- Grips a bare, stranded aluminium conductor under a driven wheel and carries the machine on it. Two per machine, 24 a year.
- Conductor: 28 mm as a rule, 20 to 35 mm on other lines. Its top lies 23 mm from the wheel's axis.
- Wheel body, aluminium: a trough 28 mm in diameter and 24 mm wide at the root, with 4 mm corners. Its flanks widen evenly to 46 mm at 76 mm diameter, where the rims begin.
- The root has eight radial holes, 6 mm across and 3 mm deep: two rows 5 mm either side of the middle, at 45, 135, 225 and 315 degrees.
- Load 600 N; torque up to 13 N m.
- Sun, rain and abrasive dust.

Bare aluminium would slip and wear on the strands, so the wheel gets a polyurethane tread of 95 Shore A. It is moulded straight onto the primed trough, which needs no separate fit or clamping.

The groove's root radius is 23 mm, as the conductor's position demands, which leaves 9 mm of polyurethane between the line and the wheel body. A groove radius of 18 mm just takes the 35 mm conductor, while smaller ones still settle at the bottom.

The bond must carry 13 N m. At the root that is 13 / 0.014 = 930 N over about 2,100 mm², or 0.44 MPa, before the flanks help. Eight pegs fill the holes and key the tread if the bond lets go. The outer edges are bevelled where they meet the rims, 1 mm deep and 1.5 mm wide.

The part in CadQuery (millimetres):

```python
"""Tread. Polyurethane of 95 Shore A on the primed root of the sheave, moulded where a wheel maker would cast it"""

import cadquery as cq

SHEAVE_ROOT = 14
SHEAVE_ROOT_W = 24
TREAD_R, TREAD_W, TREAD_ROOT, GROOVE_R = 38, 46, 23, 18  # groove for conductors of 20 to 35 mm
PEG_D, PEG_L, PEG_ROWS, PEG_ANGLES = 6, 3, (-5, 5), (45, 135, 225, 315)  # holes in the sheave's root key the tread
ROOT_FILLET = 4

pegs = (
    cq.Workplane("YZ", origin=(SHEAVE_ROOT - PEG_L, 0, 0))
    .pushPoints([(0, z) for z in PEG_ROWS])
    .circle(PEG_D / 2)
    .extrude(2 * PEG_L)
)

slope = (TREAD_W - SHEAVE_ROOT_W) / 2 / (TREAD_R - SHEAVE_ROOT)
side = [(TREAD_R, TREAD_W / 2 - 2), (TREAD_R - 1, TREAD_W / 2 - slope), (SHEAVE_ROOT, SHEAVE_ROOT_W / 2)]
profile = (
    cq.Sketch()
    .polygon([*side, *((r, -z) for r, z in side[::-1]), side[0]])
    .vertices("<X")
    .fillet(ROOT_FILLET)
)
groove = (
    cq.Workplane("XZ")
    .moveTo(TREAD_ROOT + GROOVE_R, 0)
    .circle(GROOVE_R)
    .revolve(360, (0, 0, 0), (0, 1, 0))
)

tread = cq.Workplane("XZ").placeSketch(profile).revolve(360, (0, 0, 0), (0, 1, 0)).cut(groove)
for angle in PEG_ANGLES:
    tread = tread.union(pegs.rotate((0, 0, 0), (0, 0, 1), angle))

result = tread
```
